A revolving lathe centre needs a front closure that sets its bearing preload of about 600 N and then resists some 3 kN pushing outward, with chips and coolant striking it. Taking the housing's 48 mm front face as datum, the housing offers a 45 mm smooth bore to 2.5 mm deep, an M44 × 1 thread from 2.8 to 7, its 44.2 mm relief from 7 to 9, and a 42 mm seat from 9.5, where the outer bearing ring (35.5 bore) waits to be pushed, give or take 0.45 mm. Through the middle turns a 30 mm spindle nose with a 34 mm flange at 5 to 7 deep; the closure must hold a 30 × 38 × 5 lip seal whose lip runs less than 2.5 deep, and a 42 × 1.5 O-ring for the joint. It may stand 12 mm proud of the housing, a toolroom must be able to remove it, and 4,000 are made a year.

Preload has to follow bearings of varying width, so the cap screws in until its nose meets the ring. Its flange is still 0.6 mm off the housing then, more than the 0.45 mm scatter. From there it is tightened to 4 N m over its running torque while the spindle is turned, which gives about 600 N. As the flange never seats, nothing else locks the thread: low-strength thread lock must hold the setting, and a pin spanner still frees it.

I turn it from C45 bar and blacken it. Clamping face, thread and seal pocket come from one chucking, which keeps them true to each other. The nose is 41 mm across, so it follows the ring into the 42 mm seat. About 4.2 mm of thread engages; over half of that as shear area, 3 kN gives about 11 MPa.

The thread relief doubles as the O-ring groove: a 42.6 mm floor under the 45 mm bore leaves 1.2 mm for a 1.5 mm cord. A 44.6 mm step keeps the ring past the housing's edge. The 30.8 mm bore leaves 0.4 mm round the nose against chips, and the 38 mm pocket is deep enough for seal and flange. Two 3 mm holes take a pin spanner. A shallow groove runs round the rim.

The model, in build123d:

```python
"""Front cap. z = 0 is its outer face, 7.5 mm in front of the housing's front face; z runs into the housing."""

from math import radians, tan
from build123d import *

SEAL_D = 38
EDGE = 0.3  # broken edges
CAP_THREAD = 44
RELIEF_W = 2
ROLLER_Z = 9.5
POINT_OUT = 44.5
LEAD_ANGLE = 15
CAP_D, CAP_OUT, CAP_R = 47.5, 7.5, 3
CAP_GAP = 0.6  # a seam: the cap sets the preload, even on the narrowest bearings
GROOVE_Z, GROOVE_W, GROOVE_H = 3, 0.8, 0.5
CAP_BORE, CAP_RELIEF_D, POCKET_L = 30.8, 42.6, 10.5
STEP_D, STEP_L = 44.6, 1  # keeps the O-ring past the housing's edge
CLAMP_D, CLAMP_L = 41, 1  # follows the outer ring into its seat
PIN_HOLE_D, PIN_HOLE_L, PIN_CIRCLE = 3, 3.5, 37  # for a pin spanner
DRILL_ANGLE = 118


def cone_l(large_d, small_d, half_angle):
    """Length of a cone between two diameters."""
    return (large_d - small_d) / 2 / tan(radians(half_angle))


LEAD_L = cone_l(2 * EDGE, 0, LEAD_ANGLE)
MOUTH_Z = POINT_OUT + CAP_OUT
COLLAR_Z = MOUTH_Z + ROLLER_Z
CAP_L = CAP_OUT - CAP_GAP
CAP_RELIEF_Z = CAP_L + STEP_L
CAP_END_Z = COLLAR_Z - POINT_OUT


def half_section(*corners):
    """The sketch of a turned shape, from corners (diameter, z) or (diameter, z, fillet radius)."""
    with BuildSketch(Plane.XZ, mode=Mode.PRIVATE) as section:
        with BuildLine():
            Polyline([(d / 2, z) for d, z, *_ in corners], close=True)
        make_face()
        for d, z, *radius in corners:
            if radius:
                fillet(section.vertices().sort_by_distance((d / 2, z, 0))[0], *radius)
    return section.sketch


def ring_section(bore, d, start, end):
    return half_section((bore, start), (d, start), (d, end), (bore, end))


def rim(part, d, z):
    """The circular edge of a diameter at a place."""
    return part.edges().filter_by(GeomType.CIRCLE).filter_by(Plane.XY).sort_by_distance((0, d / 2, z))[0]


def drilled(d, depth):
    """A blind hole with the drill's point, from z = 0 toward +z."""
    with BuildPart(mode=Mode.PRIVATE) as hole:
        revolve(half_section((0, 0), (d, 0), (d, depth), (0, depth + cone_l(d, 0, DRILL_ANGLE / 2))).faces(), Axis.Z)
    return hole.part


with BuildPart() as cap:
    revolve(half_section(
        (CAP_BORE, 0), (CAP_D, 0, CAP_R), (CAP_D, CAP_L),
        # O-ring groove, thread, and the nose that pushes the outer ring
        (STEP_D, CAP_L), (STEP_D, CAP_RELIEF_Z), (CAP_RELIEF_D, CAP_RELIEF_Z),
        (CAP_RELIEF_D, CAP_RELIEF_Z + RELIEF_W), (CAP_THREAD, CAP_RELIEF_Z + RELIEF_W),
        (CAP_THREAD, CAP_END_Z - CLAMP_L - cone_l(CAP_THREAD, CLAMP_D, 45)),
        (CLAMP_D, CAP_END_Z - CLAMP_L), (CLAMP_D, CAP_END_Z),
        (CAP_BORE, CAP_END_Z)).faces(), Axis.Z)
    # groove round the flange
    revolve(ring_section(CAP_D - 2 * GROOVE_H, CAP_D, GROOVE_Z, GROOVE_Z + GROOVE_W).faces(),
            Axis.Z, mode=Mode.SUBTRACT)
    # seal pocket with its lead-in
    revolve(half_section(
        (0, CAP_END_Z), (SEAL_D + 2 * EDGE, CAP_END_Z), (SEAL_D, CAP_END_Z - LEAD_L),
        (SEAL_D, CAP_END_Z - POCKET_L), (0, CAP_END_Z - POCKET_L)).faces(), Axis.Z, mode=Mode.SUBTRACT)
    chamfer(rim(cap, CAP_BORE, 0), EDGE)
    # spanner holes
    pin_hole = drilled(PIN_HOLE_D, PIN_HOLE_L)
    with PolarLocations(PIN_CIRCLE / 2, 2):
        add(pin_hole, mode=Mode.SUBTRACT)

result = cap.part
```
